A gripper's piston pulls a wedge to spread the jaws, by air at 6 bar or, if the air fails, by a coil spring of 38 mm outside diameter and up to 320 N that must act in the same direction. Take the closed end of the 60 mm bore as zero, with the piston resting against it: beyond it are a 4.5 mm partition with a 14 mm rod seal and, at 17 mm, the underside of the wedge, which has a 14 mm seat 4 mm deep and an M6 screw on its axis. On the other side, the spring needs 23 mm of length from zero, the stroke is 12 mm, and the end cover leaves room down to 28 mm, and to 39.5 mm inside a diameter of 47. Air comes through 2.5 mm holes in the side of the bore, 2 and 26 mm from zero; 300 pistons a year.

The spring is longer than a sensible piston is thick, so the piston gets a cup that reaches down into the cover's pocket. The head is 16 mm high and the cup 11 mm more, 46 mm across. At the end of the stroke the cup stands 0.5 mm off the pocket's floor.

Piston and rod are one piece of 6061-T6, turned together, so rod, head and seal groove share one axis. The spring's room is milled round the rod: 40 mm wide and 23 mm deep, with a 4 mm floor and a 3 mm wall.

The head is 59.9 mm with an O-ring of 2.5 mm cord. Both its edges step down to 55 mm, so air can get in at the ends of the stroke.

The 14 mm rod enters the wedge by 4 mm, which centres it, and has an M6 thread 17 mm deep. Air and spring together pull with 1,900 N. Around the thread that is about 15 N/mm². The cup's 4 mm floor, which alone joins the rod to the head, bears more: it bends at the foot of the rod with at most 130 N/mm², reckoned with all the pull at its outer edge and no hold from the wall. 6061-T6 yields at 240.

The model, in CadQuery:

```python
"""Piston. Z points along the rod to the wedge, and the closed end of the bore, the brief's zero, is at z = 42."""

import cadquery as cq

RUN = 0.1
PITCH = {3: 0.5, 4: 0.7, 5: 0.8, 6: 1, 8: 1.25, 10: 1.5, 12: 1.75, 16: 2}
SQUEEZED = 0.8
PISTON_D = 60
PISTON_H = 16
ROD_D = 14
STROKE = 12
CHAMBER_LOW = 14
SPRING_FITTED = 23
SPRING_ROOM, PISTON_CUP, CUP_FLOOR = 40, 46, 4
ROD_PILOT = 4
PISTON_RING = (55, 2.5)
WEDGE_H = 14
JAW_LOW = 74

CHAMBER_TOP = CHAMBER_LOW + PISTON_H + STROKE
PISTON_LOW, WEDGE_TOP = CHAMBER_TOP - PISTON_H, JAW_LOW - 1
WEDGE_LOW = WEDGE_TOP - WEDGE_H
SPRING_SEAT = CHAMBER_TOP - SPRING_FITTED
CUP_LOW = SPRING_SEAT - CUP_FLOOR
ROD_TOP = WEDGE_LOW + ROD_PILOT

LEAD = 1
CUP_R, SHOULDER_R, PISTON_R, ROD_R = PISTON_CUP / 2, (PISTON_D - 5) / 2, (PISTON_D - RUN) / 2, ROD_D / 2
LAND_LOW, LAND_TOP = PISTON_LOW + 2.5, CHAMBER_TOP - 2.5

# groove of the O-ring
GROOVE_R = PISTON_D / 2 - SQUEEZED * PISTON_RING[1]
GROOVE_W = round(1.3 * PISTON_RING[1], 1)
GROOVE_LOW = (LAND_LOW + LAND_TOP - GROOVE_W) / 2
GROOVE_TOP = GROOVE_LOW + GROOVE_W

# (radius, height), with a lead-in on the outer corners
PISTON = [
    (0, CUP_LOW),
    (CUP_R - LEAD, CUP_LOW),
    (CUP_R, CUP_LOW + LEAD),
    (CUP_R, PISTON_LOW),
    (SHOULDER_R - LEAD, PISTON_LOW),
    (SHOULDER_R, PISTON_LOW + LEAD),
    (SHOULDER_R, LAND_LOW),
    (PISTON_R - LEAD, LAND_LOW),
    (PISTON_R, LAND_LOW + LEAD),
    (PISTON_R, GROOVE_LOW),
    (GROOVE_R, GROOVE_LOW),
    (GROOVE_R, GROOVE_TOP),
    (PISTON_R, GROOVE_TOP),
    (PISTON_R, LAND_TOP - LEAD),
    (PISTON_R - LEAD, LAND_TOP),
    (SHOULDER_R, LAND_TOP),
    (SHOULDER_R, CHAMBER_TOP - LEAD),
    (SHOULDER_R - LEAD, CHAMBER_TOP),
    (ROD_R, CHAMBER_TOP),
    (ROD_R, ROD_TOP - LEAD),
    (ROD_R - LEAD, ROD_TOP),
    (0, ROD_TOP),
]

# wedge screw: diameter and depth of the thread
ROD_THREAD = (6, 17)


def make_piston():
    d, depth = ROD_THREAD
    pitch = PITCH[d]
    spring_room = (
        cq.Workplane("XY", origin=(0, 0, SPRING_SEAT))
        .circle(SPRING_ROOM / 2)
        .circle((ROD_D + 1) / 2)
        .extrude(SPRING_FITTED)
    )
    # blind threads get a deeper core hole
    thread = cq.Workplane("XY", origin=(0, 0, ROD_TOP)).circle(d / 2).extrude(-depth)
    core = cq.Workplane("XY", origin=(0, 0, ROD_TOP)).circle((d - pitch) / 2).extrude(-depth - 2 * pitch)
    return (
        cq.Workplane("XZ")
        .polyline(PISTON)
        .close()
        .revolve(360, (0, 0, 0), (0, 1, 0))
        .cut(thread)
        .cut(core)
        .cut(spring_room)
    )


result = make_piston()
```
